Design the shaft that joins a motor to a tape wheel or a reel arbor in a taping machine; one shaft must serve both. Measure along its axis from the rear face of the mounting wall, plus toward the motor.

- Two 608 bearings (8 x 22 x 7) sit at 0 to 7 and 19 to 26. Wall and housing hold their outer rings from outside. The inner rings are 12.5 across.
- In front, the wheel or arbor has an 8 mm bore, which ends at -36.3 in the wheel and -37 in the arbor. Its M4 set screw is at -20.
- Behind, a coupling with an 8 mm bore starts at +31, with a set screw at +37. The motor's shaft ends at +44.
- All set screws come from the same side and stop 3.5 mm from the axis.

Loads: 1.2 N m peak torque, or a 5 kg reel centred at -61. Indoor use, 180 a year.

Everything slides on from the two ends, so the shaft is thickest in the middle. I turn it from 303 stainless bar, which machines well and needs no plating on its fits.

An 11 mm collar fills the 12 mm between the bearings. It touches only the inner rings, and since the outer rings are held from outside, it fixes the shaft both ways without clips. The journals are 8.007 mm for a light press. Nose and tail are 7.98 mm, so bearings and hubs pass over them freely.

The shaft runs from -36 to +42, which leaves 2 mm to the motor's shaft. Two flats are milled 3.5 mm from the axis, at -36 to -14 and +33 to +42. The set screws drive on them, and any burr stays below the round.

The reel bends it most: 49 N x 64.5 mm = 3.2 N m at the first bearing's middle, or 63 MPa in 8 mm. Ends are chamfered 0.5 mm, and the part is passivated.

The model, in CadQuery:

```python
"""Spindle shaft."""

import cadquery as cq

JOURNAL = 0.007
LEAD_IN = 0.5
SLIP = 0.02  # what comes off a shaft that a hub slides on
BEARING_SPAN = 19
SPINDLE_D = 8
SPINDLE_NOSE = 36
SPINDLE_TAIL = 16
SPINDLE_COLLAR = 11
BEARING_WIDTH = 7
SHAFT_FLAT = 3.5
SPINDLE_FLATS = ((-36, -14), (33, 42))


def spindle(flats, *tail):
    """Nose, two journals with a collar between them, and the steps of the tail."""
    journal = (SPINDLE_D + JOURNAL, BEARING_WIDTH)
    steps = (journal, (SPINDLE_COLLAR, BEARING_SPAN - BEARING_WIDTH), journal, *tail)

    shaft = (
        cq.Workplane("XY", origin=(0, 0, -SPINDLE_NOSE))
        .circle((SPINDLE_D - SLIP) / 2)
        .extrude(SPINDLE_NOSE)
    )
    for d, length in steps:
        shaft = shaft.faces(">Z").workplane().circle(d / 2).extrude(length)
    shaft = shaft.faces("<Z or >Z").chamfer(LEAD_IN)

    for start, end in flats:
        flat = cq.Workplane("XY", origin=(SHAFT_FLAT, 0, start)).box(
            5 - SHAFT_FLAT, 10, end - start, centered=(False, True, False)
        )
        shaft = shaft.cut(flat)
    return shaft


# Its collar lies between the inner rings; the wall and the housing's shoulder hold the outer ones
result = spindle(SPINDLE_FLATS, (SPINDLE_D - SLIP, SPINDLE_TAIL))
```
